Design the cover for the back of an indoor service robot's column, 300 a year; people lean on it and wipe it daily. It meets the front cover at a seam, and its rear face lies 74 mm behind that seam. It fills the height from 428 to 1,689 mm above the floor, and fits over two fins whose outer faces are 280.96 mm apart. The fins have M4 threads 8.5 mm behind the seam at 480, 860, 1,230 and 1,640 mm. M4 studs and screws stand on the seam line itself at 1,333, 1,359, 1,389, 1,553, 1,583 and 1,609. The rear face carries, on its centre line, a 22 mm stop button at 1,150, a port panel (face 99.4 x 27.4, M4 threads at ±58) at 1,020 and access to a grease nipple at 950; two 16 mm buttons sit at ±13, 1,085 high. On each side cables leave in a 20 mm grommet, 38 mm behind the seam at 1,346, into a removable pod that hides the side from 1,266 to 1,676 and up to 59 mm behind the seam. The cover must come off with these cables still plugged in.

A long channel with many holes suits laser-cut sheet with two bends; at 300 a year it needs no tool of its own. I take 5052, which bends without cracking, 1.52 mm thick, which also suits a common grommet groove. The outside is 284 mm wide with corners of R15.

The legs are 73.85 mm long, so they stop 0.15 mm short of the seam. Where studs and screws stand on the seam, the edge has half-round notches of 5 mm, and the cover slides off past them once the pods are off and they are loosened. The pods also hide the cover's screws at 1,640.

The side cables decide the other cut-out. Each 20 mm grommet hole opens to the leg's edge through a slot 19 mm wide. The grommet squeezes through it and stays on its cables when the cover comes away. The pod hides the open slot.

The stop button gets its standard 22.3 mm hole, the two buttons 16.2 mm, and the port panel a 100 x 28 mm window, which leaves 0.3 mm all round. A 20 mm hole at 950 gives access to the nipple and takes a plug.

CAD program (build123d, mm):

```python
"""Rear cover."""

import math
from build123d import *

def sin(degrees):
    return math.sin(math.radians(degrees))


def tan(degrees):
    return math.tan(math.radians(degrees))


def grid(us, vs):
    return [(u, v) for u in us for v in vs]


def both(v, about=0):
    return (about - v, about + v)


def rectangle(u0, u1, v0, v1, r=0):
    return [(u0, v0, r), (u1, v0, r), (u1, v1, r), (u0, v1, r)]


CLEAR = {2.5: 2.7, 3: 3.4, 4: 4.5, 5: 5.5, 6: 6.6, 8: 9}  # clearance holes
COLUMN_HALF, COLUMN_FRONT, COLUMN_BACK, COLUMN_CORNER, COLUMN_SHEET = 142, 40, 188, 15, 1.52
COLUMN_MID = (COLUMN_FRONT + COLUMN_BACK) / 2
FOOT_TOP, SPINE_TOP = 428, 1689
COVER_SCREWS_Y, COVER_SCREWS_Z = 8.5, (480, 860, 1230, 1640)
GREASE_Z = 950
PLUG_HOLE = 20
STOP_Z, SWITCH_Z, SWITCH_X, PORTS_Z, PORT_SPOTS = 1150, 1085, 13, 1020, grid(both(58), [0])
POD_Z = 1471
POD_POSTS = (-138, -112, 112, 138)
POD_UNIT_SCREWS = 82
POD_CABLE = (152, 1346)
POD_GROMMET = 20
GROMMET_SLOT = 19  # width of the slot from each grommet's hole to the seam, under the pod: the rear cover comes off and leaves the grommets on their cables
CUT = Mode.SUBTRACT
AXES = {"x": (1, 0, 0), "y": (0, 1, 0), "z": (0, 0, 1)}
CENTRE = ((0, 0),)


def plane_at(axis, at):
    """The sketch plane across an axis: (y, z) across x, (x, z) across y, (x, y) across z."""
    return {"x": Plane.YZ.offset(at), "y": Plane.XZ.offset(-at), "z": Plane.XY.offset(at)}[axis]


def outline(corners, plane=Plane.XY):
    """A sketch through corners (u, v) or (u, v, radius)."""
    points, bends = [Vector(c[0], c[1]) for c in corners], []
    for k, (corner, p) in enumerate(zip(corners, points)):
        r = corner[2] if len(corner) > 2 else 0
        back, on = (points[k - 1] - p).normalized(), (points[(k + 1) % len(points)] - p).normalized()
        half = back.get_angle(on) / 2
        bends.append((p + back * (r / tan(half)), p + (back + on).normalized() * (r / sin(half) - r), p + on * (r / tan(half))) if r else (p,))
    edges = []
    for bend, following in zip(bends, bends[1:] + bends[:1]):
        if len(bend) == 3:
            edges.append(Edge.make_three_point_arc(*bend))
        if (following[0] - bend[-1]).length > 1e-6:
            edges.append(Edge.make_line(bend[-1], following[0]))
    return plane * Face(Wire(edges))


def pad(axis, a, b, corners, mode=Mode.ADD):
    """Extrudes an outline along an axis from a to b."""
    extrude(outline(corners, plane_at(axis, a)), amount=b - a, dir=AXES[axis], mode=mode)


def block(x0, x1, y0, y1, z0, z1, mode=Mode.ADD):
    pad("z", z0, z1, rectangle(x0, x1, y0, y1), mode)


def boss(axis, a, b, d, spots=CENTRE, mode=Mode.ADD):
    """Cylinders along an axis from a to b."""
    with Locations(plane_at(axis, (a + b) / 2)), Locations(*spots):
        Cylinder(d / 2, abs(b - a), mode=mode)


def holes(axis, a, b, d, spots=CENTRE):
    boss(axis, a, b, d, spots, CUT)


SEAM_HOLES_Z = [POD_Z + z for z in (*POD_POSTS, *both(POD_UNIT_SCREWS))]


def column_cover():
    """A channel, its web on y = 0 and its legs toward +y."""
    x, leg, t, r = COLUMN_HALF, COLUMN_MID - COLUMN_FRONT - 0.15, COLUMN_SHEET, COLUMN_CORNER
    pad("z", FOOT_TOP, SPINE_TOP, [(-x, leg), (-x, 0, r), (x, 0, r), (x, leg), (x - t, leg), (x - t, t, r - t), (t - x, t, r - t), (t - x, leg)])
    holes("x", -x, x, CLEAR[4], grid([leg + 0.15 - COVER_SCREWS_Y], COVER_SCREWS_Z))
    holes("x", -x, x, CLEAR[4] + 0.5, grid([leg + 0.15], SEAM_HOLES_Z))


with BuildPart() as cover:
    column_cover()
    holes("y", -1, COLUMN_SHEET + 1, 22.3, [(0, STOP_Z)])
    pad("y", -1, COLUMN_SHEET + 1, rectangle(-50, 50, PORTS_Z - 14, PORTS_Z + 14, 3), CUT)
    holes("y", -1, COLUMN_SHEET + 1, CLEAR[4], [(x, PORTS_Z) for x, _ in PORT_SPOTS])
    holes("y", -1, COLUMN_SHEET + 1, 16.2, grid(both(SWITCH_X), [SWITCH_Z]))
    holes("y", -1, COLUMN_SHEET + 1, PLUG_HOLE, [(0, GREASE_Z)])
    holes("x", -COLUMN_HALF, COLUMN_HALF, POD_GROMMET, [(COLUMN_BACK - POD_CABLE[0], POD_CABLE[1])])
    block(-COLUMN_HALF, COLUMN_HALF, COLUMN_BACK - POD_CABLE[0], COLUMN_BACK - COLUMN_MID, *both(GROMMET_SLOT / 2, POD_CABLE[1]), CUT)

result = cover.part
```
